The electronics cabinet of an indoor robot has a service opening 300 wide and 200 high in its rear wall, and needs a door for it, 50 a year. From the opening's centre, two bought hinges turn about a vertical axis at x 171 and take M4 screws at x 141, z ±58 and ±82; a quarter-turn latch with an M22 barrel, flattened to 20 mm across at its sides, sits at x -128, z 0. A foam strip 6 mm wide and 3 mm thick, pressed to 2, seals against the wall around the opening. The cabinet's fan needs at least 35 cm² of free air through the door's lower half.

The door only closes, seals and lets air in, so a flat sheet will do: 5052 aluminium, 1.9 mm thick, laser-cut without a bend.

At 330 by 230 mm it overlaps the opening by 15 mm all round. That leaves room for the 6 mm foam strip on the wall, with a margin on both sides of it.

Air enters through fifteen slots, 55 by 5 mm, in five rows below the middle. Each has 2.7 cm², so together they give 40 cm². The slots are narrow enough to keep fingers out.

The latch hole is a 22.3 mm circle cut to 20.3 between two flats, so the barrel can't turn when the knob is used. The hinge holes are 4.5 mm for M4, which lets the door be squared to its hinges before the screws are tightened. The corners are rounded to 6 mm.

The part in FreeCAD (millimetres):

```python
"""Door."""

import math
import FreeCAD as App
import Part
from FreeCAD import Vector

T19 = 1.9
CLEAR = {3: 3.4, 4: 4.5, 5: 5.5, 6: 6.6, 8: 9, 10: 11}
PANEL_HOLE = 22.3  # IEC 60947-5-1 panel hole
SIDES = (-1, 1)
DOOR = (330, 230)
HINGE_X = 171
HINGES = (-70, 70)
LOCK_X = -128
LOCK_FLATS = 20


def panel(size, r):
    """A sheet in the XZ plane, centred on the origin, with rounded corners."""
    sheet = Part.makeBox(size[0], T19, size[1], Vector(-size[0] / 2, 0, -size[1] / 2))
    corners = [e for e in sheet.Edges if abs(e.Length - T19) < 1e-6]
    return sheet.makeFillet(r, corners)


def slot(a, b, width):
    """A cutter for a slot along x, between the end centres a and b (x, z)."""
    r = width / 2
    a0, a1 = Vector(a[0], 0, a[1] - r), Vector(a[0], 0, a[1] + r)
    b0, b1 = Vector(b[0], 0, b[1] - r), Vector(b[0], 0, b[1] + r)
    wire = Part.Wire([
        Part.LineSegment(a0, b0).toShape(),
        Part.Arc(b0, Vector(b[0] + r, 0, b[1]), b1).toShape(),
        Part.LineSegment(b1, a1).toShape(),
        Part.Arc(a1, Vector(a[0] - r, 0, a[1]), a0).toShape(),
    ])
    return Part.Face(wire).extrude(Vector(0, T19, 0))


def lock_hole():
    """A cutter for the round lock hole with two flats."""
    r = PANEL_HOLE / 2
    u = (LOCK_FLATS + 0.3) / 2
    v = math.sqrt(r**2 - u**2)
    p0, p1 = Vector(LOCK_X - u, 0, -v), Vector(LOCK_X + u, 0, -v)
    p2, p3 = Vector(LOCK_X + u, 0, v), Vector(LOCK_X - u, 0, v)
    wire = Part.Wire([
        Part.Arc(p0, Vector(LOCK_X, 0, -r), p1).toShape(),
        Part.LineSegment(p1, p2).toShape(),
        Part.Arc(p2, Vector(LOCK_X, 0, r), p3).toShape(),
        Part.LineSegment(p3, p0).toShape(),
    ])
    return Part.Face(wire).extrude(Vector(0, T19, 0))


def holes(d, spots):
    return [Part.makeCylinder(d / 2, T19, Vector(x, 0, z), Vector(0, 1, 0)) for x, z in spots]


def vents(rows):
    return [slot((x - 25, v), (x + 25, v), 5) for x in (-66, 0, 66) for v in rows]


part = panel(DOOR, 6)
part = part.cut(vents(range(-80, -30, 11)))
part = part.cut(lock_hole())
part = part.cut(holes(CLEAR[4], [(HINGE_X - 30, z + k * 12) for z in HINGES for k in SIDES]))

result = part
Part.show(result)
```
